- Last gear and wheel shaft of a small gearmotor; it carries 0.035 N m when the wheel is held.
- Datum: the housing's seam, + toward the wheel.
- The shaft follows the TT size: 5.4 mm, ends at ±17.5, flats 3.7 mm apart from ±10.2 outward.
- Bearings: a 5.5 mm bore from -0.8, narrowing to 5.3 mm at -9.4, and a 5.5 mm bore in a wall from 7.9 to 9.4.
- A loose gear with a 5.5 mm bore turns on it from -0.7 to 5.3.
- Driven 30 to 14 by a 14-tooth pinion: module 0.5, 20 degrees, profile shift +0.4, axis 11.25 mm away, from 4.6 to 7.8. A larger wheel on that axis ends at 4.6.
- A 1.7 mm tapping screw enters the + end by 4.8 mm and keeps the wheel on.
- 100,000 a year, greased for life.

One acetal moulding serves as gear, shaft and bearing surface, so no joint has to carry the torque between gear and shaft.

- **Gear:** 30 teeth from 5.4 to 7.5, clear of the neighbouring wheel by 0.8 mm. The held wheel puts 35 / 7.5 = 4.7 N on the teeth, or about 12 MPa.
- **Collar:** 7.4 mm across, up to 7.8. It takes the thrust on the cover's wall with 0.1 mm of play and keeps the teeth off it.
- **Shaft:** parallel at 5.4 mm where the loose gear runs, then drafted 0.6 degrees toward both ends so that it leaves the mould. The wheel end comes to 5.2 mm and the idle end to 5.05 mm, both with flats 3.55 mm apart. Even a plain 3.55 mm round would see only 4 MPa in torsion.
- **Hollow:** two core pins meet inside at 2.7, which keeps the shaft's walls to about 2 mm against sink marks. The one at the wheel end leaves a 1.4 mm pilot for the screw.

CAD program (FreeCAD, mm):

```python
"""Output shaft."""

import FreeCAD as App
import Part
from FreeCAD import Vector
from math import acos, cos, degrees, pi, radians, sin, tan

FINE_DRAFT = 0.6
LEAD_IN = 0.3
BOX_HALF = 9.4
BOX_WALL = 1.5
BOX_FLOOR = BOX_HALF - BOX_WALL
MODULE, PRESSURE_ANGLE, BACKLASH, END_PLAY = 0.5, 20, 0.05, 0.1
OUTPUT_WHEEL = (30, 0.1, 16.1)
IDLER_FOOT = -0.7
IDLER_TOP = 5.3
OUTPUT_FOOT, OUTPUT_TOP, COLLAR_TOP, COLLAR_D = IDLER_TOP + END_PLAY, 7.5, BOX_FLOOR - END_PLAY, 7.4
SHAFT_D, SHAFT_FLATS, SHAFT_HALF, FLATS_FROM = 5.4, 3.7, 17.5, 10.2  # the TT gearmotor's shaft
SHAFT_PILOT, SHAFT_BORE, CORES_MEET = 1.4, 1.9, 2.7  # the wheel screw's pilot, the hollow of the idle end, and where they meet


def polar(r, angle, z):
    return Vector(r * cos(radians(angle)), r * sin(radians(angle)), z)


def lean(height, angle=FINE_DRAFT):
    return height * tan(radians(angle))


def gear_outline(gear, z):
    """Involute teeth at height z, the first of them on +x."""
    teeth, shift, tip_d = gear
    alpha, pitch_r = radians(PRESSURE_ANGLE), MODULE * teeth / 2
    base_r, root_r, tip_r = pitch_r * cos(alpha), pitch_r - MODULE * (1.25 - shift), tip_d / 2
    thickness = MODULE * (pi / 2 + 2 * shift * tan(alpha)) - BACKLASH / 2
    start_r = max(base_r, root_r)
    pitch = 360 / teeth

    def flank(r, way, turn):
        roll = acos(min(1, base_r / r))
        return polar(r, turn + way * degrees(thickness / (2 * pitch_r) + tan(alpha) - alpha - tan(roll) + roll), z)

    curves = []
    for i in range(teeth):
        turn, following = i * pitch, (i + 1) * pitch
        rise, fall = [[flank(r, way, turn) for r in (start_r, (start_r + tip_r) / 2, tip_r)] for way in (-1, 1)]
        root, next_root = flank(root_r, 1, turn), flank(root_r, -1, following)
        curves += [
            Part.Arc(*rise),
            Part.Arc(rise[2], polar(tip_r, turn, z), fall[2]),
            Part.Arc(fall[2], fall[1], fall[0]),
            Part.LineSegment(fall[0], root),
            Part.Arc(root, polar(root_r, turn + pitch / 2, z), next_root),
            Part.LineSegment(next_root, flank(start_r, -1, following)),
        ]
    return Part.Face(Part.Wire([curve.toShape() for curve in curves]))


def teeth_between(gear, foot, top):
    return gear_outline(gear, foot).extrude(Vector(0, 0, top - foot))


def shaft_core(way):
    """The hollow of the output shaft, from its wheel end (way = 1) or its idle end."""
    end, r = way * SHAFT_HALF, (SHAFT_PILOT if way == 1 else SHAFT_BORE) / 2
    length = abs(end - CORES_MEET)
    return Part.makeCone(r, r - lean(length), length, Vector(0, 0, end), Vector(0, 0, -way))


def shaft_r(z):
    """The shaft is parallel from the idler's foot to the collar's top, and drafted toward both ends."""
    return SHAFT_D / 2 - lean(max(IDLER_FOOT - z, z - COLLAR_TOP, 0))


def make_output_shaft():
    idle_end = Part.makeCone(shaft_r(-SHAFT_HALF), SHAFT_D / 2, IDLER_FOOT + SHAFT_HALF, Vector(0, 0, -SHAFT_HALF))
    middle = Part.makeCylinder(SHAFT_D / 2, COLLAR_TOP - IDLER_FOOT, Vector(0, 0, IDLER_FOOT))
    wheel_end = Part.makeCone(SHAFT_D / 2, shaft_r(SHAFT_HALF), SHAFT_HALF - COLLAR_TOP, Vector(0, 0, COLLAR_TOP))
    shaft = middle.multiFuse([idle_end, wheel_end]).removeSplitter()

    for y in (1, -1):
        for z in (1, -1):
            corners = [(y * SHAFT_FLATS / 2, z * FLATS_FROM),
                       (y * (SHAFT_FLATS / 2 - lean(SHAFT_HALF - FLATS_FROM)), z * SHAFT_HALF),
                       (y * SHAFT_D, z * SHAFT_HALF), (y * SHAFT_D, z * FLATS_FROM)]
            points = [Vector(-SHAFT_D, a, b) for a, b in corners]
            flat = Part.Face(Part.makePolygon(points + points[:1]))
            shaft = shaft.cut(flat.extrude(Vector(2 * SHAFT_D, 0, 0)))
    shaft = shaft.removeSplitter()

    ends = [e for e in shaft.Edges if all(abs(abs(v.Z) - SHAFT_HALF) < 1e-4 for v in e.Vertexes)
            and abs(abs(e.CenterOfMass.z) - SHAFT_HALF) < 1e-4]
    shaft = shaft.makeChamfer(LEAD_IN, ends)

    wheel = teeth_between(OUTPUT_WHEEL, OUTPUT_FOOT, OUTPUT_TOP)
    collar = Part.makeCylinder(COLLAR_D / 2, COLLAR_TOP - OUTPUT_TOP, Vector(0, 0, OUTPUT_TOP))
    shaft = shaft.fuse(wheel).fuse(collar).removeSplitter()
    return shaft.cut(shaft_core(1)).cut(shaft_core(-1)).removeSplitter()


result = make_output_shaft()
Part.show(result)
```
